This channel carries live fibre cables from a level duct round a right angle into a vertical one. Radii are from the bend's centre, lengths from the bend's start along each leg.

- Cables: 30 N tension, turning radius 50.8 mm or more.
- Ducts: open channels, 50.8 mm square, 2 mm walls. Inner floor at radius 50.2, ends at 36.7. Pushed on by hand; optional rivets need 8.1 mm holes in floor and sides.
- Lid: underside at radius 99.6, ending at 74.8. Its 2 mm skirts reach in to radius 92.6. They are 60.8 mm apart inside, stepping to 55.4 between 33 and 45. On each leg, each skirt has a window with its sill at radius 97.0, from 7 to 28; the end nearer the bend slants at 42° to the leg.

Hold the lid; release it by hand along the bend's bisector. Indoors, UL 94 V-0, 20,000 a year.

The part has to guide cables, grip two ducts and latch a lid, so it is one springy moulding: flame-retardant ABS, mostly 2 mm thick, injection moulded along the bisector, with a slide each side for the side rivet holes.

The floor is an arc of 50.8 mm radius. At each end a floor tongue goes inside the duct and covers its cut edge. Two side tongues grip from outside, closing to 48.6 mm so that the duct spreads them. Slits between them let the duct's corners through to the shoulder.

The rims stop the lid at radius 99.6. Four tabs on the walls enter the windows, with their undersides at 97.3, 0.3 mm above the sills. They reach 33.3 mm from the middle plane, past the skirt's full thickness. Freeing one takes 2.9 mm of inward bend. At 45 mm above the wall's root that strains the wall 1.5 × 2 × 2.9/45² = 0.4 %, within the 1.2 % from which ABS recovers.

The model, in CadQuery:

```python
"""Base."""

import cadquery as cq
from math import atan, cos, degrees, radians, sin, tan

SIZE = 176.4
DEPTH = 52.8
WALL = 2
EDGE = 0.5  # radius on free edges
BLEND = 2  # radius on creases
RUN_OUT = 4  # length over which a lead-in fades away
LEAN = tan(radians(1.5))  # draft of the walls
R_FLOOR = 50.8  # least bend radius of the fibre
R_UNDER = R_FLOOR - WALL
R_LID = R_UNDER + DEPTH
R_RIM = R_LID - WALL
LEG = SIZE - R_LID
BODY_HALF = 28.6
CORNER = 3
RIM_END, RIM_FOOT = 28, 38  # between them the rim falls to the tongues
R_GATE = R_RIM - 0.6  # a short flat on the rims at mid-bend keeps the gate mark off the lid
DUCT, DUCT_WALL = 50.8, 2  # outside, each way
HEADROOM = 0.6  # between the duct's rims and the lid
TONGUE = 38.1
SHOULDER = LEG - TONGUE
ROOT_HALF = DUCT / 2  # inner face, before the relief
RELIEF = 0.3  # it starts so much wider, so that the duct doesn't wedge the end of the slit open
GRIP, GRIP_AT = 0.55, 4.5  # it swells inward to press on the duct, near the root and above the lower lead-in
CREST_RADIUS = 50  # of that swell
GRIP_HALF = ROOT_HALF - GRIP
TOE = tan(radians(1))  # toe-in: it gives draft, and keeps the tongues near the duct as the grip spreads them
TIP_HALF = GRIP_HALF - (TONGUE - GRIP_AT) * TOE
SIDE_LEAD = (1.7, 2.5)
LOW_LEAD = (SIDE_LEAD[0], 6)  # the same inside the lower edge; its height keeps the grip off the stiff corner
KNEE = 1.8  # the wall steps in on the inside so far before the shoulder, to back the root
R_TONGUE_LOW = R_FLOOR + 2.5
R_TONGUE_TOP = R_LID - 6
TONGUE_CORNER, SLIT_RADIUS = 1, 1.5
FLOOR_TONGUE_HALF = 21.6
R_SEAT = R_RIM - HEADROOM - (DUCT - DUCT_WALL)  # underside, on the duct's floor
R_FLOOR_TONGUE = R_SEAT + WALL
FLOOR_LEAD = (0.7, 1.5)  # lead-in under the tip, high and along
SEAT_RADIUS = 0.3  # under the root; a deburred duct clears it
FALL = 15  # degrees of arc over which the top sinks into the floor
HOLE = 8.1
HOLE_FLAT = 2.4  # at each side of a floor hole, where the mould halves pass each other
HOLE_AT = LEG - 19
R_HOLE = R_LID - 26
TAB_HALF = 33.3
TAB_THICK = 2.3
TAB_FROM, TAB_TO = 5, 27
TAB_LEAD = (2.5, 1.8)
R_TAB = R_RIM - TAB_THICK
SLANT = 1 / tan(radians(42))  # the ends towards the bend lie 3 degrees off the bisector
BISECTOR = cq.Vector(0, 1, -1)  # normal of the plane between the legs


def flank(half, r0, r1):
    """Corners of a filled half section that is half wide at r0 and widens towards r1."""
    return [(0, r0), (half, r0), (half + abs(r1 - r0) * LEAN, r1), (0, r1)]


def slanted(start, end, r_top, r_low):
    """Side outline of a tab: square towards the duct, slanted towards the bend."""
    return [(-end, r_top), (-end, r_low), (-start - (r_top - r_low) * SLANT, r_low), (-start, r_top)]


def wedge(across, along):
    """Section of the cut that chamfers an inside corner lying at the origin."""
    return [(across, 0), (-across / 2, 1.5 * along), (-across / 2, 0)]


def rounded(points, *corners):
    """Sketch of a polygon; each of the corners is a point and the radius it gets."""
    sketch = cq.Sketch().polygon([*points, points[0]])
    for point, radius in corners:
        sketch = sketch.reset().vertices(cq.selectors.NearestToPointSelector(point)).fillet(radius)
    return sketch


def edges_at(body, *places):
    """The edges of a body that pass nearest to the places."""
    edges = body.edges().vals()
    return body.newObject(
        [min(edges, key=lambda e: e.distance(cq.Vertex.makeVertex(*place))) for place in places]
    )


def lead_in(size, half, r, start, end, toe=0):
    """The cut that chamfers the inside of a lower edge; it runs out towards start and end."""
    sections = []
    for at, drop in ((start, size[1]), (start + RUN_OUT, 0), (end - RUN_OUT, 0), (end, size[1])):
        x, z = half - (at - start - RUN_OUT) * toe, r - drop
        sections.append(cq.Wire.makePolygon([cq.Vector(x + u, -at, z + v) for u, v in wedge(*size)], close=True))
    return cq.Workplane(obj=cq.Solid.makeLoft(sections, True))


def elbow(half_leg):
    """A whole piece from one half of its level leg: both legs and the bend between them."""
    whole_leg = half_leg.mirror("YZ", union=True)
    section = whole_leg.faces(">Y").val()
    bend = cq.Solid.revolve(section, 90, cq.Vector(0, 0, 0), cq.Vector(-1, 0, 0))
    return whole_leg.mirror(BISECTOR, union=True).union(cq.Workplane(obj=bend))


def base_outside():
    """Half of one leg of the base, filled. The wall steps in to the side tongue at 45 degrees."""
    root = (ROOT_HALF + WALL, -SHOULDER)
    section = rounded(flank(BODY_HALF, R_UNDER, R_RIM), ((BODY_HALF, R_UNDER), CORNER))
    plan = rounded(
        [(0, 0), (0, -LEG), (root[0] - TONGUE * TOE, -LEG), root, (root[0] - root[1], 0)],
        (root, BLEND),
    )
    body = (
        cq.Workplane("XZ").placeSketch(section).extrude(LEG)
        .intersect(cq.Workplane("XY").placeSketch(plan).extrude(R_RIM))
    )
    return edges_at(body, (TAB_HALF, CORNER - SHOULDER, R_HOLE)).fillet(BLEND / 2)


def base_room():
    """The room inside it, blended wherever a cable slides."""
    root, crest = (ROOT_HALF + RELIEF, KNEE - SHOULDER), (GRIP_HALF, -SHOULDER - GRIP_AT)
    plan = rounded(
        [(0, 0), (0, -LEG), (TIP_HALF, -LEG), crest, root, (root[0] - root[1], 0)],
        (root, BLEND + WALL),
        (crest, CREST_RADIUS),
    )
    room = (
        cq.Workplane("XZ")
        .polyline(flank(BODY_HALF - WALL + WALL * LEAN, R_FLOOR, R_RIM)).close()
        .extrude(LEG)
        .intersect(cq.Workplane("XY").placeSketch(plan).extrude(R_RIM))
    )
    room = edges_at(room, (TAB_HALF, CORNER - SHOULDER, R_HOLE)).fillet(CORNER)
    return room.faces("<Z").edges(">X").fillet(BLEND)


def floor_tongue():
    """Half of the floor tongue. Its top falls to the floor at the fibre's least bend radius."""
    top, sunk = R_FLOOR_TONGUE, R_UNDER + EDGE
    foot = (-SHOULDER + R_FLOOR * sin(radians(FALL)), top - R_FLOOR * (1 - cos(radians(FALL))))
    tongue = (
        cq.Workplane("YZ")
        .moveTo(-LEG, top)
        .lineTo(-SHOULDER, top)
        .tangentArcPoint(foot, relative=False)
        .lineTo(foot[0], sunk)
        .lineTo(-SHOULDER, sunk)
        .lineTo(-SHOULDER, R_SEAT)
        .lineTo(FLOOR_LEAD[1] - LEG, R_SEAT)
        .lineTo(-LEG, R_SEAT + FLOOR_LEAD[0])
        .close()
        .extrude(FLOOR_TONGUE_HALF)
    )
    tongue = edges_at(tongue, (FLOOR_TONGUE_HALF / 2, -SHOULDER, R_SEAT)).fillet(SEAT_RADIUS)
    tongue = (
        tongue.edges()
        .filter(lambda e: e.Center().x > EDGE and e.Center().y < -SHOULDER - EDGE)
        .fillet(EDGE)
    )
    # Rivet hole: a circle that runs out into the two flats
    turn = 2 * atan(HOLE_FLAT / HOLE)
    hole = (
        cq.Workplane("XY", origin=(0, -HOLE_AT, R_SEAT))
        .moveTo(HOLE / 2, 0)
        .lineTo(HOLE / 2, HOLE_FLAT / 2)
        .lineTo(HOLE / 2 * cos(turn), HOLE / 2 * sin(turn))
        .tangentArcPoint((0, HOLE / 2), relative=False)
        .lineTo(0, 0)
        .mirrorX()
        .extrude(WALL)
    )
    return tongue.cut(hole)


def tab():
    """A latch tab, from inside the wall to its bevelled tip."""
    neck = TAB_HALF - TAB_LEAD[0]
    # Drawn too thick at first, as the underside has no bevel
    outline = slanted(TAB_FROM, TAB_TO, R_RIM, R_TAB - TAB_THICK)
    bevel = degrees(atan(TAB_LEAD[1] / TAB_LEAD[0]))
    tip = cq.Workplane("YZ", origin=(neck, 0, 0)).polyline(outline).close().extrude(TAB_LEAD[0], taper=bevel)
    below = cq.Workplane("XY", origin=(0, 0, R_TAB)).rect(SIZE, SIZE).extrude(-DEPTH)
    return (
        cq.Workplane("YZ", origin=(BODY_HALF, 0, 0))
        .polyline(outline).close()
        .extrude(neck - BODY_HALF)
        .union(tip)
        .cut(below)
    )


leg = base_outside().cut(base_room())
# Side outline: the rim falls away where the lid's skirts step in, and the slit parts the tongue from the floor
side = rounded(
    [(0, 0), (0, R_RIM), (-RIM_END, R_RIM), (-RIM_FOOT, R_TONGUE_TOP), (-LEG, R_TONGUE_TOP),
     (-LEG, R_TONGUE_LOW), (-SHOULDER, R_TONGUE_LOW), (-SHOULDER, 0)],
    ((-LEG, R_TONGUE_TOP), TONGUE_CORNER),
    ((-LEG, R_TONGUE_LOW), TONGUE_CORNER),
    ((-SHOULDER, R_TONGUE_LOW), SLIT_RADIUS),
)
leg = leg.intersect(cq.Workplane("YZ").placeSketch(side).extrude(TAB_HALF))
# Free edges are rounded, but for the rim's outer edge, which is the parting line
places = [(TIP_HALF, -HOLE_AT, R_TONGUE_TOP), (BODY_HALF, -HOLE_AT, R_TONGUE_TOP),
          (TIP_HALF, -RIM_END - WALL, R_RIM), (TIP_HALF, -TAB_FROM, R_RIM)]
leg = edges_at(leg, *places).fillet(EDGE)
# Lead-in for the duct, along the side tongue's tip and lower edge
leg = leg.cut(
    cq.Workplane("XY", origin=(TIP_HALF, -LEG, R_TONGUE_LOW))
    .polyline(wedge(*SIDE_LEAD)).close()
    .extrude(R_RIM - R_TONGUE_LOW)
)
leg = leg.cut(lead_in(LOW_LEAD, GRIP_HALF, R_TONGUE_LOW, SHOULDER + GRIP_AT - RUN_OUT, LEG + 2 * RUN_OUT, TOE))
leg = leg.union(floor_tongue())
# Rivet hole in the side tongue
leg = leg.cut(
    cq.Workplane("YZ", origin=(ROOT_HALF, -HOLE_AT, R_HOLE)).circle(HOLE / 2).extrude(2 * WALL, both=True)
)
# Latch tab, with a fillet under its root
leg = leg.union(tab())
tab_root = (BODY_HALF + (R_TAB - R_UNDER) * LEAN, -(TAB_FROM + TAB_TO) / 2, R_TAB)
leg = edges_at(leg, tab_root).fillet(EDGE)

# Flat for the gate
gate = (
    cq.Workplane(cq.Plane(origin=(0, 0, 0), xDir=(1, 0, 0), normal=(0, 1, 1)))
    .workplane(offset=R_GATE)
    .rect(SIZE, SIZE)
    .extrude(WALL)
)
base = elbow(leg).cut(gate)

result = base
```
